- Closes the rear end of a drone's cargo pod against rain and rounds it off for the airflow. It carries no cargo.
- Datum: the pod's underside z = 0, centre line y = 0; the pod's sheet ends at x = -630, with the tail pointing to minus x.
- It plugs into a rectangular opening: inner faces at y = ±479.2, z = 0.8 and z = 399.2, in 0.8 mm aluminium sheet.
- Sensors inside reach back to x = -545.
- Full sun and light frost; small knocks from people loading.
- Twenty a year.

This is a wide, shallow cup with hardly any load, wanted twenty times a year. Vacuum forming needs one plug and no matched mould. ASA stands up to sunlight without paint. The wall is 1.6 mm.

The cup slips 46 mm inside the pod's sheet, so the sheet's edge covers the joint. Its rim stops at x = -584, 39 mm behind the sensors. The end wall is at x = -720, 90 mm past the sheet.

Every side leans in by 1.2° so that the part leaves its plug. The top and bottom turn into the end wall on a radius of about 80 mm, and the long side edges on 10 mm; sharp corners would draw thin. Behind the joint the flanks taper by 5°.

A bead of elastic polyurethane adhesive for outdoor use holds and seals it, without rivets. At its rim the cup is 7 mm smaller all round than the opening, and its draft widens the gap to 8 mm at the sheet's edge. There the bead, 15 mm wide, fills the gap and its corners all the way round.

A close fit with rivets would fail in rain and in sun. The opening's corners are nearly square and the cup's are rounded to 10 mm, which would leave a hole up to 4 mm across at each corner, right through to the inside. ASA also grows by about 0.095 mm per metre and kelvin, aluminium by 0.023; when both are 50 K warmer in the sun, the 944 mm wide cup outgrows the sheet by about 3.4 mm, and a rim as wide as the opening would buckle between its rivets. Here the 1.7 mm of growth on each side squeezes the bead by a little over a fifth. Such a joint bears about a quarter; in a much thinner one it would be too much.

A strip of soft foam, 20 mm wide and 10 mm thick, is stuck round the cup from 11 to 31 mm behind its rim, and doubled at the corners, where the gap is about 15 mm. It centres the cup and backs the bead. Both faces are primed as the adhesive's maker asks. The bead is pressed in from behind once the pod's roof is on, and tape then holds the cup until the adhesive has set.

The designers of the pod's skin and roof are asked to leave out the 4.1 mm rivet holes at x = -596, seven in the skin and three in the roof: they lie inside the bead and would let rain in.

The part in build123d (millimetres):

```python
"""Pod tail."""

import math
from functools import cache
from build123d import *

POD_H = 400
POD_HALF = 480
POD_X = (-630, 600)
POD_T = 0.8
POD_NOSE, POD_NOSE_HALF, POD_NOSE_R, POD_TAIL, POD_TAIL_R = 806, 322, 195, -720, 80
CAP_LAP = 46
CAP_DRAFT = 1.2
CAP_EDGE = 10
CAP_WALL = 1.6
CAP_GAP = 7  # all round the rim, for an elastic adhesive: in the sun ASA outgrows the aluminium


def tan(a):
    return math.tan(math.radians(a))


def cap_body(nose, inset, past=0):
    """An end of the pod as a solid: its side view and its plan in one, with the edge between them rounded."""
    inset += POD_T
    s, joint, tip = (1, POD_X[1], POD_NOSE + POD_T) if nose else (-1, POD_X[0], POD_TAIL - POD_T)
    rim, end = joint - s * (CAP_LAP + past), tip - s * inset
    slope = math.degrees(math.atan2(POD_HALF - POD_NOSE_HALF, POD_NOSE - joint - 10)) if nose else 5
    knee = joint + s * (10 - inset * tan(slope / 2))

    def less(x):
        return inset + CAP_GAP + (s * (x - joint) + CAP_LAP) * tan(CAP_DRAFT)

    with BuildPart() as part:
        with BuildSketch(Plane.XZ) as side:
            Polygon(*[(rim, less(rim)), (end, less(end)), (end, POD_H - less(end)), (rim, POD_H - less(rim))][::s], align=None)
            fillet(side.vertices().group_by(Axis.X)[-nose], (POD_NOSE_R if nose else POD_TAIL_R) - inset)
        extrude(amount=POD_HALF + 10, both=True)
        with BuildSketch() as plan:
            corners = [(rim, POD_HALF - less(rim)), (knee, POD_HALF - less(knee)), (knee + s * 250, POD_HALF - less(knee) - 250 * tan(slope))]
            Polygon(*[*[(x, -y) for x, y in corners], *corners[::-1]][::s], align=None)
            fillet([v for v in plan.vertices() if abs(v.X - knee) < 1], 80 - inset)
        extrude(amount=POD_H, both=True, mode=Mode.INTERSECT)
        flanks = [f for f in part.faces() if abs(f.normal_at().Y) > 0.5]
        fillet(edges_between(part.part, flanks, rim), CAP_EDGE + POD_T - inset)
    return part.part


def edges_between(solid, flanks, rim):
    """The edges that the flanks share with top, end and bottom."""
    others = [e for f in solid.faces() if f not in flanks and abs(f.center().X - rim) > 1 for e in f.edges()]
    return [e for f in flanks for e in f.edges() if e in others]


def pod_cap(nose):
    with BuildPart() as part:
        add(cap_body(nose, 0))
        add(cap_body(nose, CAP_WALL, past=5), mode=Mode.SUBTRACT)
    return part.part


@cache
def make_pod_tail():
    return pod_cap(False)


result = make_pod_tail()
```
